Users bolt their bracket to the front of an underwater servo with M3 screws, and this part gives each screw its thread in the aluminium housing. It sits in a hole 5.8 mm across and 8 mm deep from the front face, which ends on a shoulder with a 4.8 mm way behind it, and a 2 mm hexagon key must pass through the fitted part to a screw deeper in that way. Each takes about 40 N sideways, stays wet with sea water and sees many bracket changes; 2,400 are needed a year.

Repeated use in sea water would wear a thread cut in aluminium, so this is a turned insert of 316 stainless steel, passivated. In sea water that steel corrodes the aluminium round it wherever the knurl cuts the anodising, so the insert is pressed in with anti-corrosion grease. The same grease goes on the screw at each bracket change, as stainless threads can seize on each other.

It is 8 long, so its tail stops on the shoulder just as its nose comes flush with the front face. The bracket then bears on the nose, and tightening the screw does not drag the insert out.

The knurled body is 5.88 across, 0.08 over the hole, which holds it against turning. A 5.4 nose, 1 long, and a tail that tapers to 5.4 flank the knurl; the tail leads it into the hole.

The M3 thread runs right through. Its core is about 2.46 across, and the key measures 2.31 over its corners, so the key passes. Both mouths are chamfered 0.3, to start the screw and guide the key.

CAD program (CadQuery, mm):

```python
"""Sleeve nut. An M3 insert for the user's bracket; its straight knurl is drawn smooth. z = 0 is its nose."""

import cadquery as cq

BREAK = 0.3
SLEEVE_D, SLEEVE_BORE = 5.4, 5.8
SLEEVE_L, SLEEVE_NOSE, SLEEVE_TIGHT = 8, 1, 0.08  # knurled between its nose and its tail, which stops on a shoulder

nose, body = SLEEVE_D / 2, (SLEEVE_BORE + SLEEVE_TIGHT) / 2
hole = 3 / 2

# (radius, z) corners, up the outside and back down the hole
sleeve = (
    cq.Workplane("XZ")
    .polyline([
        (hole + BREAK, 0), (nose - BREAK, 0), (nose, BREAK), (nose, SLEEVE_NOSE), (body, SLEEVE_NOSE + BREAK),
        (body, SLEEVE_L - SLEEVE_NOSE), (nose, SLEEVE_L), (hole + BREAK, SLEEVE_L),
        (hole, SLEEVE_L - BREAK), (hole, BREAK),
    ])
    .close()
    .revolve(360, (0, 0, 0), (0, 1, 0))
)

result = sleeve
```
